A drone's 25 L chemical tank is a hollow HDPE moulding whose neck is cut off square. It cannot carry an accurate thread, so a separate ring must provide one.

Heights are above the cut:

1. The tank's neck is 190 mm outside with a 3 mm wall. The joint must be permanent and tight against crop chemicals.
2. The cap has an internal thread, 190 mm with a 4 mm pitch, which engages from 9 mm upward.
3. The cap's flat gasket, 176 mm inside and 186 mm outside, seals on the ring's top face at 29.5 mm.
4. The clear opening is at least 150 mm, for filling from a can.
5. The cap is opened and closed by hand at every refill.

1,000 rings a year.

The joint settles the material: HDPE welds to the HDPE tank with a hot plate and needs neither seal nor glue. The lower edge is 190 mm outside with a 4.2 mm wall, so it covers the tank's 3 mm edge with some to spare inside. The hot plate melts about 1 mm off each part. Without stock for that, a 3 mm rim below the groove would thin to 2 mm, and all heights would drop by 2 mm. The rim is therefore 5 mm tall and reaches 2 mm below the cut, so that the heights hold after welding.

The blank is injection moulded and the thread is cut on a lathe. A moulded external thread would need slides and leave parting lines across it, while turning the whole ring from solid would waste nearly all of a 190 mm disc.

The thread's full height runs from 9 to 22.9 mm, then tapers off to help the cap start. Below it a 6 mm groove, 184.8 mm across, gives the threading tool its run-out.

The top face is 3 mm wide, from 178.8 to 184.8 mm, and lies wholly under the gasket. The bore narrows slightly upward for draft, and its smallest diameter, 178.8 mm, is the clear opening.

CAD program (CadQuery, mm):

```python
"""Filler neck. z is the height above the ground under the drone; the tank's cut is at z = 716."""

import cadquery as cq

NECK_D = 190
NECK_WELD = 716
WELD_STOCK = 2  # the hot plate melts 1 mm off the ring and 1 mm off the tank
NECK_TOP = 745.5
NECK_BORE = 179
CAP_THREAD = (725, 741.5)


NECK_OUTSIDE = [(NECK_D / 2, NECK_WELD - WELD_STOCK), (NECK_D / 2, CAP_THREAD[0] - 6), (92.4, CAP_THREAD[0] - 6), (92.4, CAP_THREAD[0]), (NECK_D / 2, CAP_THREAD[0]),
                (NECK_D / 2, CAP_THREAD[1] - 2.6), (92.4, CAP_THREAD[1]), (92.4, NECK_TOP)]
NECK_INSIDE = [(NECK_BORE / 2 + 1.3, NECK_WELD - WELD_STOCK), (NECK_BORE / 2 + 1, CAP_THREAD[0] - 6), (NECK_BORE / 2, CAP_THREAD[1]), (NECK_BORE / 2 - 0.1, NECK_TOP)]

result = (
    cq.Workplane("XZ")
    .polyline([*NECK_OUTSIDE, *NECK_INSIDE[::-1]])
    .close()
    .revolve(360, (0, 0, 0), (0, 1, 0))
)
```
